- Needed: 40,000 a year, for a small tracked toy that children build by hand.
- Job: carry one free-running wheel and keep it from sliding off outward.
- Datum: the vehicle's middle plane, distances outward along the axle line.
- A coupling sleeve sits across the middle plane. Its blind cross bore, for axles 4.8 mm over 1.8 mm arms, ends at 1.2 mm and opens at 7.9 mm.
- The side beam, from 16.1 to 23.9 mm, has a round 4.9 mm hole as bearing, counterbored 0.8 mm deep at both faces.
- The wheel's round 4.9 mm bore runs from 24.1 to 32.0 mm, with edges eased by 0.2 mm. It opens outward into a recess 8.2 mm across.
- The wheel should keep a few tenths of a millimetre of end play.
- Load: up to 20 N across the axle at 32.2 mm. No drive torque; no grease.

One end has to be held in the sleeve and the other has to retain the wheel. The axle goes in from outside, through wheel and beam, so a fixed head at the outer end does the retaining without another part.

The head is 6 mm across: wider than the eased mouth of the bore at 5.3 mm, and free in the 8.2 mm recess. It is 0.8 mm thick and lies 0.2 mm off the recess floor.

From the head's outer face at 33.0 mm, a three-stud axle of 23.8 mm would stop at 9.2 mm, short of the sleeve. Four studs, 31.8 mm, reach the sleeve's end wall at 1.2 mm.

The shank is the standard cross, whose tips run in the round holes. 20 N x 9.1 mm on about 7 mm³ gives 26 MPa, well within acetal, which also slides dry against beam and wheel. The piece is moulded lying down, with the parting face through two arms.

The part in build123d (millimetres):

```python
"""Idler axle, along +x: x = 0 is its inner end, 1.2 mm outward from the vehicle's middle plane, and the head is at the outer end."""

from build123d import *

PITCH = 8
JOINT = 0.2  # between neighbouring bricks
AXLE_D, AXLE_ARM, AXLE_ROOT = 4.8, 1.8, 0.3
IDLER_AXLE_STUDS = 4
AXLE_HEAD_D, AXLE_HEAD_H = 6, 0.8


def span(studs):
    return studs * PITCH - JOINT


def cross(across, arm):
    """Section of a cross axle or of its bore."""
    with BuildSketch() as section:
        Rectangle(2 * across, arm)
        Rectangle(arm, 2 * across)
        fillet(section.vertices().sort_by_distance((0, 0, 0))[:4], AXLE_ROOT)
        Circle(across / 2, mode=Mode.INTERSECT)
    return section.sketch


studs = IDLER_AXLE_STUDS
head = True

section, length = cross(AXLE_D + 1, AXLE_ARM), span(studs)
with BuildPart() as part:
    with BuildSketch(Plane.YZ):
        Circle(AXLE_D / 2)
    extrude(amount=length)
    chamfer(part.edges().filter_by(GeomType.CIRCLE), AXLE_ARM / 4)
    extrude(Plane.YZ * section, length, mode=Mode.INTERSECT)
    if head:
        with BuildSketch(Plane.YZ.offset(length)):
            Circle(AXLE_HEAD_D / 2)
        extrude(amount=-AXLE_HEAD_H)

result = part.part
```
